This shaft turns the pull on a drill's feed handles into quill travel: 60 mm in 270 degrees. Positions run along its axis from the quill's centre plane, plus to the right.

- Head: bore 16 mm from -42 to -16, then 30 mm to 42.
- Quill rack: module 1.5, up to 24 mm wide, its pitch line 12.75 mm in front of our axis.
- Handle hub: bore 16 mm from 66.5 to 85, held by a 4 mm cross pin at 79.5. With a tooth pointing straight forward, the pin rises 21 degrees toward the front. The hub's skirt and a depth ring, both bored 31 mm, surround the shaft from 42 to 66.5.
- Return spring: strip 14 x 0.7 mm from -58 to -44, its inner end crossing the shaft. Its cap has a 12.3 mm hole, and two M12 x 1.5 nuts, 6 mm each, hold it from -61.2 outward.

Torque: 13.7 N m at the hub, 12.75 at the rack, 0.9 at the spring. Greased. 5,000 a year.

I make shaft and pinion in one piece of C45, turned and then hobbed, so no joint lies between hub and teeth.

- **Pinion:** a 12.75 mm pitch radius at module 1.5 gives 17 teeth. It runs from -15.8 to 13 mm and so covers the whole rack.
- **Entry:** the teeth are 28.5 mm across and the right journal 29.95 mm, so the shaft slides in through the 30 mm bore.
- **Neck:** 20 mm across and 14 mm long. That is below the teeth's 21.75 mm root, so the hob runs out before it reaches the journal.
- **Hub seat:** 15.97 mm, for a slip fit without shake. The shoulder stops 0.2 mm short of the hub, so that the pin alone places it and the holes can line up. The pin carries 13.7 / 0.016 = 860 N at each side of the shaft.
- **Spring end:** 12 mm, threaded for the nuts. A 1 mm slit, open at the end, takes the 0.7 mm strip as it slides on.

The model, in CadQuery:

```python
"""Feed shaft. z runs along its axis from the quill's centre plane, plus to the right; x points forward and y down."""

import math
import cadquery as cq

RUN = 0.05
CLOSE_RUN = 0.03  # off a shaft that must run without shake
MODULE, PRESSURE_ANGLE, BACKLASH = 1.5, 20, 0.15
FEED_BOSS_X = 42
PINION_TEETH, PINION_X = 17, (-15.8, 13)
PINION_R = PINION_TEETH * MODULE / 2
JOURNAL_D, FEED_END_D, ARBOR_D, FEED_LEFT = 30, 16, 12, -75
FEED_NECK_D, FEED_NECK_X, SPRING_SLIT, SPRING_SLIT_X, HUB_PIN_D = 20, 27, 1, -43.8, 4
HUB_X = 66.5
HUB_SEAT_L = 18
HUB_PIN_X = 79.5
FEED_SHOULDER = HUB_X - 0.2  # the hub slips on and stays clear of it, so that the pin's holes find each other
HANDLE_TURN = 9
HUB_TURN = HANDLE_TURN + 240  # the hub's pin lies square to the lowest handle


def sin(degrees):
    return math.sin(math.radians(degrees))


def cos(degrees):
    return math.cos(math.radians(degrees))


def gear(teeth, r, start, end):
    """Involute teeth on a pitch radius r, one of them pointing along +x, between two z."""
    base, root, tip = r * cos(PRESSURE_ANGLE), r - 1.25 * MODULE, r + MODULE
    pitch = 360 / teeth

    def involute(radius):
        return math.degrees(math.sqrt((radius / base) ** 2 - 1) - math.acos(base / radius))

    def half(radius):
        return 90 / teeth - math.degrees(BACKLASH / 2 / r) + involute(r) - involute(max(radius, base))

    def polar(radius, angle):
        return (radius * cos(angle), radius * sin(angle))

    outline = cq.Workplane("XY", origin=(0, 0, start)).moveTo(*polar(root, -half(root)))
    for k in range(teeth):
        middle = pitch * k
        outline = (
            outline
            .lineTo(*polar(base, middle - half(base)))
            .threePointArc(polar(r + 0.2, middle - half(r + 0.2)), polar(tip, middle - half(tip)))
            .threePointArc(polar(tip, middle), polar(tip, middle + half(tip)))
            .threePointArc(polar(r + 0.2, middle + half(r + 0.2)), polar(base, middle + half(base)))
            .lineTo(*polar(root, middle + half(root)))
            .threePointArc(polar(root, middle + pitch / 2), polar(root, middle + pitch - half(root)))
        )
    return outline.close().extrude(end - start)


def feed_shaft_blank():
    """The feed shaft without its teeth: M12 x 1.5, bearing, neck, journal, and the hub's seat. Only in the model does the neck run on through the pinion; the turned blank is 28.5 mm across there, for the hob."""
    end, journal, arbor, neck, tip = (FEED_END_D - RUN) / 2, (JOURNAL_D - RUN) / 2, ARBOR_D / 2, FEED_NECK_D / 2, PINION_R + MODULE
    seat, right = (FEED_END_D - CLOSE_RUN) / 2, HUB_X + HUB_SEAT_L
    return (
        cq.Workplane("XZ")
        .polyline([
            (0, FEED_LEFT), (arbor - 1, FEED_LEFT), (arbor, FEED_LEFT + 1), (arbor, -FEED_BOSS_X - 1),
            (end - 0.5, -FEED_BOSS_X - 1), (end, -FEED_BOSS_X - 0.5), (end, PINION_X[0]),
            (neck, PINION_X[0]), (neck, FEED_NECK_X), (tip, FEED_NECK_X),
            (journal, FEED_NECK_X + journal - tip), (journal, FEED_SHOULDER), (seat, FEED_SHOULDER),
            (seat, right - 0.5), (seat - 0.5, right), (0, right),
        ])
        .close()
        .revolve(360, (0, 0, 0), (0, 1, 0))
    )


spring_slit = (
    cq.Workplane("XY", origin=(0, 0, FEED_LEFT))
    .box(2 * ARBOR_D, SPRING_SLIT, SPRING_SLIT_X - FEED_LEFT, centered=(True, True, False))
)  # takes the spring's inner end

across = (sin(HUB_TURN), -cos(HUB_TURN), 0)
hub_pin = (
    cq.Workplane(cq.Plane(origin=(0, 0, HUB_PIN_X), xDir=(0, 0, 1), normal=across))
    .circle(HUB_PIN_D / 2)
    .extrude(JOURNAL_D, both=True)
)

result = (
    feed_shaft_blank()
    .union(gear(PINION_TEETH, PINION_R, *PINION_X))
    .cut(spring_slit)
    .cut(hub_pin)
)
```
